The rotor of our outer-rotor fan motor needs a part that holds the magnet ring and closes its field behind it. Heights are from the part's open end.

The magnet is 21.55 mm outside and 10.5 mm long, from height 1.0 to 11.5, with four poles of about 35 µWb. It is glued in. The winding inside reaches up to 13.3 mm, and plastic heads 0.8 mm thick must fit above it, under the closed end. The plastic hub is moulded round the outside, to a radius of 12.65 mm, and must lock to this part both ways; the motor's torque of about 5 mNm passes through. A 3 mm shaft, set in the same plastic, runs through the middle. Some air should pass through the closed end to cool the winding.

It spins at 22,000 rpm in air that may be damp and as hot as 70 °C. A million are needed each year.

The field needs steel, and a million cups a year call for a press. I draw the yoke from 0.8 mm DC01 in two steps and plate it with zinc against damp.

Half a pole's flux, 17.5 µWb, runs round the wall. Spread over 13 mm of straight height it makes 17.5 / (0.8 × 13) = 1.7 T, which mild steel still carries. This is one reason why the wall is longer than the magnet.

The cup is 23.2 mm outside, so its 21.6 mm bore leaves 0.05 mm for plating and glue. It is 15.4 mm high, which leaves 1.3 mm above the winding for the plastic heads. The inner bend is 1.6 mm, twice the thickness, so the draw doesn't tear.

All holes are pierced after drawing, which would pull them out of shape. A 5 mm centre hole lets plastic surround the shaft. Three 2 mm holes at radius 6.5 take plastic studs that lock the hub, and three of 2.5 mm between them pass air.

The part in FreeCAD (millimetres):

```python
"""Yoke."""

from math import cos, radians, sin

import FreeCAD as App
import Part
from FreeCAD import Vector

YOKE_D = 23.2
YOKE_T = 0.8
YOKE_BEND = 1.6
YOKE_H = 15.4
YOKE_BORE = 5
STUDS = 3
STUD_R = 6.5
STUD_D = 2
VENT_D = 2.5


def polar(r, angle):
    return Vector(r * cos(radians(angle)), r * sin(radians(angle)), 0)


VENTS = [polar(STUD_R, (k + 0.5) * 360 / STUDS) for k in range(STUDS)]  # through yoke and hub, they let air past the winding


def cup(d, height, bend):
    body = Part.makeCylinder(d / 2, height)
    rim = [e for e in body.Edges if all(abs(v.Z - height) < 1e-6 for v in e.Vertexes)]
    return body.makeFillet(bend, rim)


def make_yoke():
    shell = cup(YOKE_D, YOKE_H, YOKE_BEND + YOKE_T).cut(
        cup(YOKE_D - 2 * YOKE_T, YOKE_H - YOKE_T, YOKE_BEND)
    )
    studs = [polar(STUD_R, k * 360 / STUDS) for k in range(STUDS)]
    holes = [Part.makeCylinder(YOKE_BORE / 2, YOKE_H + 1)]
    holes += [Part.makeCylinder(STUD_D / 2, YOKE_H + 1, p) for p in studs]
    holes += [Part.makeCylinder(VENT_D / 2, YOKE_H + 1, p) for p in VENTS]
    return shell.cut(holes)


result = make_yoke()
Part.show(result)
```
